A servo's output gear has 34 teeth of module 0.5, shifted in by 0.4 module, and is 4 mm wide; the pinion wanted here drives it from an axis 11.25 mm away with up to 231 N at the teeth. It turns at up to 178 rpm on a standing, hardened 2 mm pin, in grease, and is itself driven through a wheel 1.8 mm thick with a ground 5.5 mm bore, which must sit fast on it 4.5 to 6.3 mm above the output gear's lower face and passes 0.7 N m. Along the pin there is room from 0.2 to 6.4 mm above that face, the shop can't grind bores as small as 2 mm, and 100,000 are made a year.

From the centres, 2 x 11.25 / 0.5 - 34 = 11 teeth. They are shifted out by 0.4 module, which avoids undercut and thickens the roots for the 231 N, and topped to 6.8 mm across so that the tips keep a land.

The flanks need a hard skin and a tough core, so the pinion is 16MnCr5, hobbed and case-hardened. It is 6.05 mm long and uses nearly all the room on the pin, which spreads the load on the bore.

The teeth run the full length at hobbing. Over 1.8 mm at one end they are turned down to a seat, later ground to 5.53 mm, and pressed into the wheel with 0.03 mm of interference. The shoulder beside the seat sets the wheel's height.

The bore is 2.03 mm. It can't be ground, so it is reamed to size while the steel is soft. About 1.3 mm of steel remains between bore and tooth roots.

CAD program (CadQuery, mm):

```python
"""Third pinion. Origin: on the axis at the seat's end, 6.3 mm above the output gear's lower face; z points down toward that face."""

from math import acos, cos, pi, radians, sin, tan
import cadquery as cq

LEAD_IN = 0.3
STAGE_4 = (0.5, 11, 34)
PRESSURE_ANGLE, SHIFT, BACKLASH = 20, 0.4, 0.025  # pinions are shifted out, wheels in; each tooth is thinned
TOPPING = 0.1  # modules taken off the pinions' tips, which leaves this one's a land of 0.22 mm
PRESS = 0.03
RUN = 0.03
OIL_GAP = 0.05
WHEEL_1_Z = -0.2
PINION_1_H = 3.3
WHEEL_3_Z, WHEEL_3_H = 7.4, 1.8
PINION_3_H = WHEEL_3_Z + WHEEL_3_H - (WHEEL_1_Z + PINION_1_H + OIL_GAP)
STUB_3 = 5.5
CENTRE_PIN_D = 2
CENTRE_PIN_BORE = CENTRE_PIN_D + RUN


def polar(radius, angle):
    return radius * cos(angle), radius * sin(angle)


def tip_d(module, teeth, shift):
    return module * (teeth + 2 + 2 * shift)


def pinion_d(stage):
    module, teeth, _ = stage
    return tip_d(module, teeth, SHIFT - TOPPING)


def toothed(module, teeth, shift):
    """Outline of an involute gear, with a tooth on +x."""
    alpha, pitch_r, tip_r = radians(PRESSURE_ANGLE), module * teeth / 2, tip_d(module, teeth, shift) / 2
    base_r, root_r = pitch_r * cos(alpha), tip_r - 2.25 * module
    thickness = module * (pi / 2 + 2 * shift * tan(alpha)) - BACKLASH
    start_r = max(base_r, root_r)
    radii = [start_r + (tip_r - start_r) * (k / 4) ** 1.5 for k in range(5)]
    halves = [thickness / (2 * pitch_r) + tan(alpha) - alpha - tan(acos(base_r / r)) + acos(base_r / r) for r in radii]
    gear = cq.Workplane("XY").moveTo(*polar(root_r, -halves[0]))
    for k in range(teeth):
        turn = 2 * pi * k / teeth
        rising = [polar(r, turn - half) for r, half in zip(radii, halves)]
        falling = [polar(r, turn + half) for r, half in zip(radii, halves)][::-1]
        gear = (
            gear.lineTo(*rising[0])
            .spline(rising[1:], includeCurrent=True)
            .threePointArc(polar(tip_r, turn), falling[0])
            .spline(falling[1:], includeCurrent=True)
            .lineTo(*polar(root_r, turn + halves[0]))
            .threePointArc(polar(root_r, turn + pi / teeth), polar(root_r, turn + 2 * pi / teeth - halves[0]))
        )
    return gear.close()


def round_piece(points):
    """A round piece about z, from the (radius, height) corners of its half section."""
    return cq.Workplane("XZ").polyline(points).close().revolve(360, (0, 0), (0, 1))


def seat(d, mouth, floor, lead=LEAD_IN):
    """A blind bore about z with a lead-in at its mouth."""
    step = lead if floor > mouth else -lead
    return round_piece([(0, mouth), (d / 2 + lead * tan(radians(30)), mouth), (d / 2, mouth + step), (d / 2, floor), (0, floor)])


stage = STAGE_4
height = PINION_3_H
stub_d = STUB_3
stub_h = WHEEL_3_H
bore = CENTRE_PIN_BORE

module, teeth, _ = stage
r, stub_r = pinion_d(stage) / 2, (stub_d + PRESS) / 2
blank = round_piece(
    [(0, 0), (stub_r - LEAD_IN / 3, 0), (stub_r, LEAD_IN), (stub_r, stub_h), (r, stub_h), (r, height), (0, height)]
)
gear = toothed(module, teeth, SHIFT).extrude(height).intersect(blank)
for mouth in (0, height):
    gear = gear.cut(seat(bore, mouth, height / 2, LEAD_IN / 2), clean=False)

result = gear
```
